The front wheel of a rubber track is pushed forward to tension the belt. It sits on a square steel tube that slides lengthwise, and this piece passes the push of an adjusting screw to that tube.

- The tube is 35 mm square with 4 mm outside corner radii. Its top face is the datum.
- The screw is an M12 bolt, parallel to the tube and 25.5 mm above its top face, over the tube's middle. It comes from behind, pushes forward, and must not turn in this piece once set.
- Push: up to 2.5 kN, when the carrier reverses at full torque.
- The piece travels with the tube and meets mud and water.
- Quantity: 100 a year.

The push acts 25.5 mm above the tube, so the foot of the piece is in bending: 2500 x 25.5 = 64 N m. An upright plate, 27 mm wide and 12 mm thick, has a section modulus of 648 mm³ there, which gives 98 MPa. That suits S235, which also welds well to the tube.

The width of 27 mm is the flat part of the tube's top between its corner radii. The weld then lies on flat metal and ends close to the side walls, which carry the load better than the middle of the top would.

The outline is laser-cut, with the top corners rounded to 4 mm, and rises 14 mm above the screw's axis. The bolt's head is in front, so a push from behind goes into the thread and not the head. The hole is therefore tapped M12 through the full 12 mm and the bolt is locked in it. It is drilled and tapped after welding, in line with the tube, and plugged for coating.

The model, in FreeCAD:

```python
"""Tension lug. The origin lies on the screw's axis, at the plate's rear face; y is up, with the tube's top at y = -25.5, and z points forward."""

import FreeCAD as App
import Part
from FreeCAD import Vector

TUBE, TUBE_R = 40, 4
BEAM_Z = 162
BEAM_TOP = BEAM_Z + TUBE / 2
SLIDER = 35
TENSION_BOLT, TENSION_Z = 12, BEAM_TOP + 23  # 25.5 above the top of the slider, the brief's tube; the beam is the fixed tube round it
LUG_T = 12
LUG_TOP = TENSION_Z + 14

tube = SLIDER
t = LUG_T
hole = TENSION_BOLT

half, seat = tube / 2 - TUBE_R, BEAM_Z + tube / 2
plate = Part.makeBox(2 * half, LUG_TOP - seat, t, Vector(-half, seat - TENSION_Z, 0))
top_corners = [
    e for e in plate.Edges
    if abs(e.CenterOfMass.y - (LUG_TOP - TENSION_Z)) < 0.01 and abs(e.CenterOfMass.z - t / 2) < 0.01
]
plate = plate.makeFillet(4, top_corners)
plate = plate.cut(Part.makeCylinder(hole / 2, t + 2, Vector(0, 0, -1)))

result = plate
Part.show(result)
```
